Eight M6 screws with 10 mm heads, each tightened to about 14 kN, fasten a robot's cast aluminium arm to its elbow reducer, and this part keeps their heads from sinking into the casting. The screws stand on a 42 mm circle round the joint's axis, the first at 0°, on a flat machined face; a 5 mm dowel lies on the same circle at 22.5° in an open hole, and an oil plug with a 14 mm head must stay free to turn out at the centre. The joint passes 178 N m at peak and reverses constantly, in a dry space under a cover. Yearly need: 3,000.

Each screw has to hold 178 / 0.021 / 8 = 1.06 kN by friction, so the full 14 kN of preload must last. Straight under a 10 mm head with a 6.6 mm hole there are only 44 mm² of metal, or about 315 MPa, too much for cast aluminium. A ring shares the load: its face has about 220 mm² per screw, or some 63 MPa on average.

I cut it by laser from 4 mm C45 and zinc-plate it. One ring beats eight thick washers: it is a single piece to fit, and it covers the dowel's hole between two screws, so the dowel can't work its way out.

It measures 57.6 mm outside and 26.4 inside. That leaves 4.5 mm of steel on both sides of the 6.6 mm holes, and 6 mm round the plug's head.

The model, in CadQuery:

```python
"""Elbow clamp ring."""

import cadquery as cq

CLEARANCE = {3: 3.4, 4: 4.5, 5: 5.5, 6: 6.6, 8: 9}
CLAMP_RING = 4

# Output bolts of the elbow unit
bolt = 6
bolt_circle = 42
bolt_count = 8


def clamp_ring_blank(bolt, circle, count):
    """It spreads the force of the output bolts' heads over the casting."""
    middle, half = circle / 2, CLEARANCE[bolt] / 2 + CLAMP_RING + 0.5
    return (
        cq.Workplane("XY")
        .circle(middle + half)
        .circle(middle - half)
        .polarArray(middle, 0, 360, count)
        .circle(CLEARANCE[bolt] / 2)
    )


blank = clamp_ring_blank(bolt, bolt_circle, bolt_count)
thick = CLAMP_RING

result = blank.extrude(thick)
```
